One half of a toy spider's leg, split along the leg's middle plane. The legs wave beside the body and never carry the toy. Reach is measured from the leg's pivot, height from the root's axis, which is 16.5 mm above the floor.

Requirements:
- The root plugs into a socket with its mouth at reach 11.5 mm: a square 7.14 mm across with 1.2 mm cut corners, 7.3 mm deep. It widens to 8.14 mm over the 0.5 mm at its mouth, and narrows to 5.54 mm over the last 0.8 mm of its depth. A window under it, 3.5 mm wide and from 3.75 to 6.3 mm behind the mouth, lets a catch snap in. The leg must come out again.
- The mating half follows this half's outline. It has four seats, 1.68 mm across and 2.5 mm deep, at reach/height 22.2/18.8, 28.5/46.9, 82.5/60.5 and 102.3/47.8.
- The leg arches like a spider's, within reach 130 and height 75, with its foot above the root's axis.
- The root swings 8° each way. If a child holds the foot, it should push back with only about 4 N. It must also survive 4 N at the foot.
- Velvety black surface. 100,000 halves a year.

A held foot has to give about 33 mm for 4 N, so the leg itself must be the spring. I use plasticised PVC of 50 Shore D, with a modulus near 250 MPa, as a hollow limb with 1.5 mm walls. Its radius falls from 6.5 mm at the hip to 3.8 mm at the foot. Splitting it lengthwise lets each half be injection moulded without a long core; the halves are glued and then flocked, with the tenon and the shoulder round it masked. Pile on the tenon would spoil its fit, and pile on the shoulder would hold the barb, which has only 0.05 mm to spare, short of its window.

Together the halves form a tenon 7.2 mm across, a 0.06 mm press in the socket, and 7 mm long with a pointed end. A barb 0.45 mm high under it catches in the window. With 4 N at the foot, the tenon sees 4 x 103.5 / 52 = 8 MPa, about 3% strain, which it recovers from.

Four dowels, 1.4 mm across and 2 mm high with a lead-in, stand on bosses and line up the halves for gluing. The stiffness is an estimate and needs a pull test.

The model, in CadQuery:

```python
"""Third leg, the half with the dowels.

Drawn lying: x is the reach from the pivot, y the height above the root's axis, and the halves meet at z = 0.
Only the heights in the Leg tuples count from the floor.
"""

import math
import cadquery as cq

DRAFT, LEAD_IN = 0.6, 0.3
ROOT_Z = 16.5
THIRD = (11.5, 18, (32, 79), (67, 80), (98, 74), (115, 35))  # mouth, hip, knee, crest, ankle, tip
LEG_RADII = (6.5, 6.1, 5.5, 5, 3.8)  # hip, knee, crest, ankle, tip
LEG_BENDS = (7.2, 10, 90, 13)
ROOT_R = 5.8
LEG_WALL = 1.5  # two hollow halves: solid, a leg is too thick to mould
TENON_W = 7.2
TENON_CORNER = 1.2
TENON_BORE = 3.2
TENON_LENGTH = 7
TENON_LAP = 2.5
TENON_FILLET = 0.5
TENON_POINT = 0.8
CATCH_W, CATCH_H, CATCH_AT = 3.2, 0.45, 3.8  # the barb under a tenon
DOWEL_D, DOWEL_H, DOWEL_BOSS = 1.4, 2, 3.8
DOWEL_SPOTS, DOWEL_DEPTHS = ((1, 0.3), (1, 0.75), (3, 0.5), (4, 0.25)), (5.5, 5.3, 4.3, 3.75)  # which straight and how far along it


def lean(height, draft=DRAFT):
    return abs(height) * math.tan(math.radians(draft))


def post(x, y, z0, z1, d):
    """A drafted round that is d across at z1 and wider toward z0, below it."""
    cone = cq.Solid.makeCone(d / 2 + lean(z1 - z0), d / 2, z1 - z0)
    return cq.Workplane(obj=cone).translate((x, y, z0))


def peg(x, y, z0, z1, d):
    """A drafted post whose tip at z1 has a lead-in."""
    return post(x, y, z0, z1, d).faces(">Z").edges().chamfer(LEAD_IN)


def slab(x0, x1, y0, y1, z0, z1):
    return cq.Workplane("XY").box(x1 - x0, y1 - y0, z1 - z0, centered=False).translate((x0, y0, z0))


def bend_points(corners, bends):
    """For each inner corner: where its bend starts and ends, and its angle, positive to the left."""
    points = [cq.Vector(*c) for c in corners]
    for before, corner, after, radius in zip(points, points[1:], points[2:], bends):
        come, go = (corner - before).normalized(), (after - corner).normalized()
        angle = math.atan2(come.cross(go).z, come.dot(go))
        reach = radius * math.tan(abs(angle) / 2)
        yield corner - come * reach, corner + go * reach, math.degrees(angle)


def limb(corners, radii, bends):
    """A round, tapering limb bent in the XY plane: cones between the corners, and a bend at each."""
    turns, parts = list(bend_points(corners, bends)), []
    starts = [cq.Vector(*corners[0])] + [t[1] for t in turns]
    ends = [t[0] for t in turns] + [cq.Vector(*corners[-1])]
    for k, (start, end) in enumerate(zip(starts, ends)):
        way, length = (end - start).normalized(), (end - start).Length
        left = cq.Vector(-way.y, way.x, 0)
        cone = cq.Solid.makeCone(radii[k], radii[k + 1], length)
        parts.append(cone.moved(cq.Location(cq.Plane(start, left, way))))
        across = cq.Plane(end, left, way)
        if k < len(turns):
            angle = turns[k][2]
            side = math.copysign(1, angle)
            centre = side * bends[k]
            ring = cq.Workplane(across).circle(radii[k + 1])
            parts.append(ring.revolve(abs(angle), (centre, 0, 0), (centre, side, 0)).val())
        else:
            tip = cq.Solid.makeSphere(radii[-1], angleDegrees1=0, angleDegrees2=90)
            parts.append(tip.moved(cq.Location(across)))
    return cq.Workplane(obj=parts[0].fuse(*parts[1:]))


def leg_corners(leg):
    mouth, hip, *joints = leg
    return [(mouth, 0), (hip, 0)] + [(reach, height - ROOT_Z) for reach, height in joints]


def tenon_outline(x, grow=0):
    """A square with cut corners, across the leg's root."""
    far = TENON_W / 2 + grow
    near = TENON_W / 2 - TENON_CORNER + grow * math.tan(math.pi / 8)
    corners = ((far, near), (near, far), (-near, far), (-far, near), (-far, -near), (-near, -far), (near, -far), (far, -near))
    return cq.Wire.makePolygon([cq.Vector(x, y, z) for y, z in corners], close=True)


def tenon(mouth, length, grow=0):
    """Pointed at its tip, and flared into the shoulder at the mouth."""
    rows = ((mouth - length, grow - TENON_POINT), (mouth - length + TENON_POINT, grow), (mouth - TENON_FILLET, grow), (mouth, grow + TENON_FILLET))
    return cq.Workplane(obj=cq.Solid.makeLoft([tenon_outline(x, more) for x, more in rows], True))


def leg_body(leg):
    mouth = leg[0]
    corners, radii = leg_corners(leg), (ROOT_R, *LEG_RADII)
    hollow = limb(corners, [r - LEG_WALL for r in radii], LEG_BENDS).cut(slab(0, mouth + TENON_LAP, -7, 7, -7, 7))
    under, back, tip = -TENON_W / 2, mouth - CATCH_AT, mouth - TENON_LENGTH + TENON_POINT
    barb = (
        cq.Workplane("XY")
        .polyline([(back, under + 0.5), (tip, under + 0.5), (tip, under), (back - 0.5, under - CATCH_H), (back, under - CATCH_H)])
        .close()
        .extrude(CATCH_W / 2, both=True)
    )
    bore = slab(tip + 0.5, mouth + 0.5, -TENON_BORE / 2, TENON_BORE / 2, -TENON_BORE / 2, TENON_BORE / 2)
    return (
        limb(corners, radii, LEG_BENDS)
        .union(tenon(mouth, TENON_LENGTH))
        .union(barb)
        .cut(hollow)
        .cut(bore)
    )


def dowel_places(leg):
    corners = [cq.Vector(*c) for c in leg_corners(leg)]
    return [(corners[k] + (corners[k + 1] - corners[k]) * share).toTuple()[:2] for k, share in DOWEL_SPOTS]


leg = THIRD

places = dowel_places(leg)
part = leg_body(leg).cut(slab(-50, 200, -50, 150, 0, 20))
for (x, y), depth in zip(places, DOWEL_DEPTHS):
    part = part.union(post(x, y, -depth, 0, DOWEL_BOSS))
for x, y in places:
    part = part.union(peg(x, y, 0, DOWEL_H, DOWEL_D))

result = part
```
